Hold a small inductive sensor beside a turning flag, on the end face of a gearbox. Datum: shaft axis at the gearbox face; x toward the dial, y up, z outward, mm.

The face has two M4 threads at (−32.5, ±5). The gearbox's boss is cut flat at x −17.2 and reaches z 10.5. The sensor is 8 × 8 × 42 and stands upright, its top at y 4, its middle at z 27. Its M8 connector goes on below the body, from y −38 to −45, and the plug comes from below. Its sensing face looks toward the shaft at x −20.7, and its M3 threads open on that same side at y −20 and −32. The flag turns at radius 19.5, from z 21.5 to 31.5.

The gap to the flag must be adjustable by about 0.5 either way. The sensor weighs 10 g; the motor shakes it lightly. Oil mist. One per table, 200 tables a year.

The sensor's threads are on the side that faces the flag, so the bracket's arm has to lie between sensor and shaft without touching the flag. It starts at full height near the gearbox and ends 2 mm before the flag. Beyond that its top edge steps down to y −14 and passes below. The nearest corner is then √(18.2² + 14²) = 23.0 mm from the axis, 3.5 mm clear.

I cut it by laser from 2.5 mm S235 and fold a 20 × 20 mm foot for the gearbox face, with R2 inside the bends. The foot's two holes are slots with 1 mm of travel along x, which set the gap.

A second fold makes a 14 mm lip at the lower edge. It runs only from z 11 to 22 and misses the 20 mm wide neck at the foot, where the arm gives most, so it hardly stiffens the arm against the motor's shaking. The arm doesn't need it: arm and sensor weigh about 30 g, and a shake of 50 m/s² puts 1.5 N on them. A strip of 20 × 2.5 mm, 27 mm long, then bends by 1.5 × 27³ / (3 × 210 000 × 26) = 0.002 mm. The lip could be left off, which saves a fold. It ends 1 mm beside the sensor and 5 mm from the middle of the connector, so the plug must be less than 10 mm across. The arm also has a 6.5 mm hole. Zinc plating protects the cut edges.

The part in build123d (millimetres):

```python
"""Sensor bracket. About the shaft axis: the foot lies on the gearbox face at z = 0, the arm carries the sensor, a short lip runs along its lower edge.

SHAFT_END, FLAG_X, SENSOR_X and GEAR_FACE count along the shaft from a point 187.5 behind the gearbox face.
"""

from build123d import *

SHAFT_END = 219
FLAG_T = 10
FLAG_X = SHAFT_END - FLAG_T
FLAG_R = 19.5
SENSOR_W = 8
SENSOR_X = 214.5
SENSOR_GAP = 1.2
SENSOR_Y = -FLAG_R - SENSOR_GAP  # its face
SENSOR_SCREWS = (-20, -32)
BRACKET_T, BRACKET_BEND = 2.5, 2
FOOT_L, FOOT_HALF, FOOT_CORNER = 20, 10, 3
ARM_STEP = -14  # the arm passes under the flag
SPARE_HOLE, SPARE_HOLE_D = (-20, 19), 6.5
LIP_DROP, LIP_L = -42, 14
LIP_START, LIP_END = 11, 22
BRACKET_SCREWS, BRACKET_SLIDE = [(-32.5, 5), (-32.5, -5)], 1  # slots set the sensor's gap
GEAR_FACE = 187.5
CLEAR = {2: 2.2, 3: 3.4, 4: 4.5, 5: 5.5, 6: 6.6, 8: 9}
CUT = Mode.SUBTRACT


def bend_section(leg, other_leg):
    """A square bend of the bracket's sheet: outer corner at the origin, legs toward -x and +y."""
    with BuildSketch() as bend:
        Polygon((-leg, 0), (0, 0), (0, other_leg), (-BRACKET_T, other_leg), (-BRACKET_T, BRACKET_T), (-leg, BRACKET_T), align=None)
        fillet(bend.vertices().sort_by_distance((0, 0))[0], BRACKET_BEND + BRACKET_T)
        fillet(bend.vertices().sort_by_distance((-BRACKET_T, BRACKET_T))[0], BRACKET_BEND)
    return bend.sketch


back, reach = SENSOR_Y + BRACKET_T, SENSOR_X - GEAR_FACE
bend, flag, tip = BRACKET_BEND + BRACKET_T, FLAG_X - GEAR_FACE - 2, reach + SENSOR_W / 2
with BuildPart() as bracket:
    with BuildSketch(Plane.YZ.offset(SENSOR_Y)):
        Polygon(
            (-FOOT_HALF, bend), (FOOT_HALF, bend), (FOOT_HALF, flag), (ARM_STEP, flag), (ARM_STEP, tip), (LIP_DROP + bend + 1, tip),
            (LIP_DROP + bend + 1, LIP_END), (LIP_DROP + bend, LIP_END), (LIP_DROP + bend, LIP_START), (-FOOT_HALF, bend + 2), align=None,
        )
        with Locations(*[(y, reach) for y in SENSOR_SCREWS]):
            Circle(CLEAR[3] / 2, mode=CUT)
        with Locations(SPARE_HOLE):
            Circle(SPARE_HOLE_D / 2, mode=CUT)
    extrude(amount=BRACKET_T)
    extrude(Pos(back, FOOT_HALF) * (Plane.XZ * bend_section(FOOT_L, bend)), 2 * FOOT_HALF, dir=(0, -1, 0))
    extrude(Pos(back, LIP_DROP, LIP_START) * bend_section(LIP_L, bend), LIP_END - LIP_START, dir=(0, 0, 1))
    fillet(bracket.edges().filter_by(Axis.Z).group_by(Axis.X)[0], FOOT_CORNER)
    with BuildSketch():
        with Locations(*BRACKET_SCREWS):
            SlotCenterToCenter(BRACKET_SLIDE, CLEAR[4])
    extrude(amount=BRACKET_T, mode=CUT)

result = bracket.part
```
